The rear beam of a robot cell's plinth joins the deck to two outriggers and stands on two levelling feet. Distances are from the beam's front face, its middle and the floor.

- The deck, a mild steel channel 756 mm wide with its top at 188 mm, meets the front face. The tops must be flush.
- Outriggers of 80 x 100 mm tube slide in from both ends, 130 mm behind the front face, with their tops at 176 mm. Each is locked from above by M8 screws 520 and 680 mm from the middle, through a pad whose top is at 184 mm.
- M24 feet stand 50 mm behind the front face, 340 mm either side of the middle, in plates with their tops at 184 mm. Their nuts, 36 mm across flats, are tightened from above.
- A hard stop pushes an outrigger up with 620 N, 1,690 mm from the middle.
- Conveyor legs begin 300 mm behind the front face, and their foot pads, 32 mm high, 290 mm behind it.
- Dry indoor use; 300 a year.

The beam has to be hollow for the outriggers and open for welding in pads and foot plates. A closed tube would hide those welds, so it is a channel, open below: 4 mm S235, laser cut and folded twice, 280 mm wide and 1,510 mm long. The 4 mm top fills exactly the step from the pads at 184 mm to the deck at 188 mm.

Its sides reach down to 5 mm above the floor, which gives depth for bending. At the deck's edge the outrigger's push makes 620 N x 1.31 m = 812 N m. Over a section modulus of 70,000 mm³ that is 12 MPa.

The length carries the beam 75 mm past the outer lock screws. These get 9 mm holes. The feet get 44 mm holes, because a 36 mm nut measures 41.6 mm over its corners. All holes are cut flat, before folding, and the beam is powder coated after welding.

The part in CadQuery (millimetres):

```python
"""Crossbeam. x points to the front, and the beam's front face lies at x = -620; y = 0 is its middle and z = 0 the floor."""

import cadquery as cq

DECK = 188
DECK_T = 4
SKIRT_Z = 5
BEAM_FRONT, BEAM_REAR, BEAM_L = -620, -900, 1510
OUTRIGGER_X = -750
OUTRIGGER_BOLTS = (520, 680)
REAR_FEET = [(-670, y) for y in (-340, 340)]
CLEAR = {3: 3.4, 4: 4.5, 5: 5.5, 6: 6.6, 8: 9, 10: 11, 12: 13.5}


def rounded_block(inset, r):
    """Block from the skirt's lower edge up, inset from the beam's outer faces, with its long top edges rounded."""
    return (
        cq.Workplane("XY", origin=((BEAM_FRONT + BEAM_REAR) / 2, 0, SKIRT_Z))
        .rect(BEAM_FRONT - BEAM_REAR - 2 * inset, BEAM_L)
        .extrude(DECK - SKIRT_Z - inset)
        .edges("|Y and >Z")
        .fillet(r)
    )


# bent sheet, with an inside radius of DECK_T
beam = rounded_block(0, 2 * DECK_T).cut(rounded_block(DECK_T, DECK_T))

beam = (
    beam.faces(">Z")
    .workplane(origin=(0, 0, DECK))
    .pushPoints([(OUTRIGGER_X, side * y) for y in OUTRIGGER_BOLTS for side in (-1, 1)])
    .hole(CLEAR[8], DECK_T)
    .faces(">Z")
    .workplane(origin=(0, 0, DECK))
    .pushPoints(REAR_FEET)
    .hole(44, DECK_T)
)

result = beam
```
